A mower's motor drivers, contactor and breaker need a housing on the rear deck. All of them are potted or sealed, but the drivers need air.

Datum is the middle of the housing's front wall, at deck level. The deck slopes 5 degrees down to the front. The units stand on a 5 mm plate inside and reach 59 mm above the deck. The plate begins 5 mm behind the datum. Plate and deck each have two 8 mm drain holes, 14 mm behind the datum and 212 mm to either side. Four M6 pillars at 20 and 216 mm behind the datum, 160 mm to either side, carry a second box whose underside is 87 mm above the deck. A seal goes between the two.

Cables come up through the deck 36 mm behind the datum, at the middle and 100 mm to each side, in grommets for 40 mm holes. The breaker's lever leaves through the rear wall on the centre line, 29 mm up, in a boot for a 20 x 34 mm hole. Three 22 mm panel switches, one a stop button with a 40 mm head, must be reachable from the left. Cage posts leave 578 mm of width; the rear ones are 28 mm thick, with their middle 181 mm behind the datum. 300 a year.

An open tray does the job, as the second box is its roof. It is 2 mm DC01, laser-cut and folded, 236 mm long, 456 mm wide and 84 mm high. With the upper box at 87 mm, that leaves 3 mm for the seal. The corner seams are sealed after coating.

Since the units on the plate are potted, sealed or covered, the front wall can simply be perforated: 105 holes of 7 mm give about 40 cm² for air. Whether spray reaches the switches' contacts is to be tested. Water that enters runs forward with the deck's slope to two 8 mm drains in the front corners. It gathers in the 3 mm gap between front wall and plate. With no more than holes in the plate, 5 mm of it would part that gap from each drain, and water could stand 5 mm deep. So the plate's designer is asked to cut its front corners away 18 mm square, which lays the drains open. About 0.5 mm then stays along the wall, as the drains begin 6 mm behind its bend.

The left wall has three 22.3 mm holes at 51 mm pitch, 53 mm up. The stop button's 40 mm head then stands 16 mm clear of the next switch's 30 mm rim, so a gloved hand can hit it alone. It goes in the front hole, where its head is 113 mm ahead of the rear cage post. In the rear hole that would be only 11 mm, and the post, which stands further out, would stop the hand. The stop button's contacts are then the nearest to the perforated wall, so the spray test must look at them first. The floor has the three 40 mm cable holes and four 6.6 mm holes for the pillars' bolts, and the rear wall the lever's slot.

CAD program (CadQuery, mm):

```python
"""Lower box. X = 0 lies 14 mm ahead of the brief's datum and Z = 0 at deck level; constants ending in _TOP or _Z count from 125 mm below the deck."""

import cadquery as cq

SIDES = (-1, 1)  # left, right
CLEAR = {3: 3.4, 4: 4.5, 5: 5.5, 6: 6.6, 8: 9, 10: 11, 12: 13}
COVER_T = 2
COVER_R = 2
PLATE_T = 4
TUB_TOP = 121
DECK_TOP = TUB_TOP + PLATE_T
DRAIN_D = 8
BOX_X, BOX_HALF, BOX_TIER = (14, 250), 228, 87
SEAL_GAP = 3
BOX_DRAINS = [(28, way * 212) for way in SIDES]  # at the floor's low edge
SWITCH_X, SWITCH_Z, SWITCH_HOLE = [48 + 51 * k for k in range(3)], 178, 22.3  # the stop button goes in the front one, clear of the cage post
VENT_GRID, VENT_PITCH, VENT_D, VENT_Z = (21, 5), 11, 7, 168
DRIVER_PLATE_T = 5
PILLARS = [(x, y) for x in (34, 230) for y in (-160, 160)]
INLETS = [(50, -100), (50, 0), (50, 100)]
INLET_D = 40
PLATE_TOP = DECK_TOP + COVER_T + DRIVER_PLATE_T
BREAKER = (32, 56, 44)
BREAKER_AT = (224, 0)
LEVER_SLOT, LEVER_Z = (20, 14), PLATE_TOP + BREAKER[2] / 2  # width and travel; the breaker's lever stands out through the rear wall

HEIGHT = BOX_TIER - SEAL_GAP
BEND = COVER_R + COVER_T  # outside radius
WING = COVER_T / 2 + COVER_R - 0.2  # lengthens a flange past its bend to close a corner
LENGTH, WIDTH = BOX_X[1] - BOX_X[0], 2 * BOX_HALF


def channel(width, length):
    """A floor with a flange folded up on either side, running along Y."""
    low = (True, True, False)
    inside = (
        cq.Workplane("XY")
        .box(width - 2 * COVER_T, length, HEIGHT, centered=low)
        .edges("|Y and <Z")
        .fillet(COVER_R)
        .translate((0, 0, COVER_T))
    )
    wings = (
        cq.Workplane("XY", origin=(0, 0, BEND))
        .rarray(width - COVER_T, 1, 2, 1)
        .rect(COVER_T, length + 2 * WING)
        .extrude(HEIGHT - BEND)
    )
    return (
        cq.Workplane("XY")
        .box(width, length, HEIGHT, centered=low)
        .edges("|Y and <Z")
        .fillet(BEND)
        .cut(inside)
        .union(wings)
    )


# Folded sheet, with the bends relieved at the corners
box = (
    cq.Workplane("XY")
    .rect(LENGTH - 2 * BEND, WIDTH - 2 * BEND)
    .extrude(COVER_T)
    .union(channel(LENGTH, WIDTH - 2 * BEND - COVER_T))
    .union(channel(WIDTH, LENGTH - 2 * BEND - COVER_T).rotate((0, 0, 0), (0, 0, 1), 90))
    .translate((sum(BOX_X) / 2, 0, 0))
)

# Floor: drains, pillars and inlets
floor_holes = (
    cq.Workplane("XY")
    .pushPoints(BOX_DRAINS)
    .circle(DRAIN_D / 2)
    .pushPoints(PILLARS)
    .circle(CLEAR[6] / 2)
    .pushPoints(INLETS)
    .circle(INLET_D / 2)
    .extrude(COVER_T)
)

# Walls: switches, vents and the breaker's lever
switches = (
    cq.Workplane("XZ")
    .pushPoints([(x, SWITCH_Z - DECK_TOP) for x in SWITCH_X])
    .circle(SWITCH_HOLE / 2)
    .extrude(BOX_HALF)
)
vents = (
    cq.Workplane("YZ", origin=(BOX_X[0], 0, VENT_Z - DECK_TOP))
    .rarray(VENT_PITCH, VENT_PITCH, *VENT_GRID)
    .circle(VENT_D / 2)
    .extrude(COVER_T)
)
lever = (
    cq.Workplane("YZ", origin=(BREAKER_AT[0], BREAKER_AT[1], LEVER_Z - DECK_TOP))
    .slot2D(sum(LEVER_SLOT), LEVER_SLOT[0])
    .extrude(BOX_X[1] - BREAKER_AT[0])
)

result = box.cut(floor_holes).cut(switches).cut(vents).cut(lever)
```
